- Keeps water and dirt from a robot's driven wheel off the electronics beside it.
- Datum: the wheel's middle plane, its axle, and the top of the steel floor plate, 27.6 mm below the axle.
- Wheel: 140 × 42 mm. It rises 7 mm and falls 4 mm. Its hub reaches 25 mm outboard, and the hub's screw heads, on a 117 mm circle, 27 mm inboard.
- Plate slot: 146 mm long, from 29 mm inboard out to the plate's open edge.
- Two M4 threads in the plate, 6 mm outboard, 86 mm ahead of and behind the axle.
- The motor's boss, 43 mm in diameter, passes inboard; from 27.5 mm inboard up to the wheel it is 50 mm.
- Room: a suspension arm 40 mm inboard, and its lugs, welded to the plate, 33 mm inboard; the outer shell 44 mm outboard, and the bumper's flange 35 mm, from 26 mm above the plate; a board carrier 80 mm ahead of the axle, from 52 mm above the plate; a bumper switch 84 mm ahead, from 17 mm outboard; cables 121 mm above the plate.
- Floors are mopped with detergent.
- Needed for both sides, 4,000 a year.

This is a splash guard that carries no load, so it is thin polypropylene, which stands detergent. At 4,000 a year a mould pays, and I want only one: the shape is the same fore and aft, so turned end for end it serves the other side.

It is an arch with 2 mm walls. Its inside radius is 76 mm about a point 10 mm above the axle, so the tyre keeps about 9 mm at the crown when fully raised. The side walls lean 1 degree and the ends 1.5, to leave the mould.

The inboard wall stands 30 to 32 mm from the wheel's middle, where the motor's boss is 43 mm. It has a notch open at the bottom, so the well drops over a fitted motor. The notch's top has a 23.5 mm radius, also raised by 10 mm. At its foot this wall clears the suspension's lugs by under 1 mm, so they can have no weld bead on that side. Higher up it clears the hub's turning screw heads by 1.3 mm, so the first mouldings must be checked for a wall that bows toward the wheel.

A 2.5 mm foot takes the two screws, and a lip along the outboard side covers the slot's open end to within 4 mm of the plate's edge.

The part in CadQuery (millimetres):

```python
"""Wheel well, drawn where it stands in the robot: x runs outboard from the robot's middle, with the wheel's middle at 180; y runs astern from the axle; z rises from the ground, with the plate's top at 42.35."""

import math
import cadquery as cq

PLATE = 6.35
CLEAR = {3: 3.4, 4: 4.5, 6: 6.6, 10: 10.5}  # clearance holes
FLOOR_Z = 36
BED = FLOOR_Z + PLATE
WHEEL_SLOT = (151, 73)  # from x, and half length; open to the side
WHEEL_D = 140
AXLE = (0, WHEEL_D / 2)
WHEEL_ROOM = 10  # for the wheel's rise
WELL_X, WELL_R, WELL_WALL, WELL_LIP, WELL_SCREW = (148, 210), 78, 2, 7, (186, 86)  # its arch stands round the wheel at its highest
SEAL_BOSS = 43
SIDES = (-1, 1)


def tan(degrees):
    return math.tan(math.radians(degrees))


def arch(half, low, radius, length):
    """A flat-footed arch round the raised axle, its sides tangent to its crown, run outboard from just inside the well."""
    centre = AXLE[1] + WHEEL_ROOM
    angle = math.atan2(low - centre, half) + math.acos(radius / math.hypot(half, low - centre))
    y, z = radius * math.cos(angle), centre + radius * math.sin(angle)
    return (
        cq.Workplane("YZ", origin=(WELL_X[0] - 1, 0, 0))
        .moveTo(-half, low)
        .lineTo(half, low)
        .lineTo(y, z)
        .threePointArc((0, centre + radius), (-y, z))
        .close()
        .extrude(length)
    )


WELL_SCREWS = [(WELL_SCREW[0], t * WELL_SCREW[1]) for t in SIDES]


def well_body(wall):
    """The arch over a wheel, drawn on the left side; with a wall, the room in it."""
    low, radius, centre = BED - bool(wall), WELL_R - wall, AXLE[1] + WHEEL_ROOM
    half = radius + (centre - low) * tan(1.5)
    bottom, top = BED - 2, centre + WELL_R + 2
    inner, outer = WELL_X[0] + wall, WELL_X[1] - wall
    drafted = (
        cq.Workplane("XZ")
        .polyline([
            (inner + (bottom - BED) * tan(1), bottom),
            (outer - (bottom - BED) * tan(1), bottom),
            (outer - (top - BED) * tan(1), top),
            (inner + (top - BED) * tan(1), top),
        ])
        .close()
        .extrude(WELL_R + 20, both=True)
    )
    return (
        arch(half, low, radius, WELL_X[1] - WELL_X[0] + 2)
        .intersect(drafted)
        .edges("not(|X or <Z)")
        .fillet(5 - wall)
    )


def well_notch():
    return arch(SEAL_BOSS / 2 + 3.5, BED - 1, SEAL_BOSS / 2 + 2, WELL_WALL + 3)


def flange(x, width, length):
    return (
        cq.Workplane("XY", origin=(x, 0, BED))
        .rect(width, length)
        .extrude(2.5)
        .edges("|Z")
        .fillet(5)
    )


def make_wheel_well():
    screws = (
        cq.Workplane("XY", origin=(0, 0, BED - 1))
        .pushPoints(WELL_SCREWS)
        .circle(CLEAR[4] / 2)
        .extrude(2.5 + 2)
    )
    return (
        well_body(0)
        .union(flange(WELL_SCREW[0], 14, 2 * WELL_SCREW[1] + 16).cut(screws))
        .union(flange(WELL_X[1], 2 * WELL_LIP, 2 * WHEEL_SLOT[1] + 10))  # a lip over the slot's open end, up to 4 short of the plate's edge
        .cut(well_body(WELL_WALL))
        .cut(well_notch())
    )


result = make_wheel_well()
```
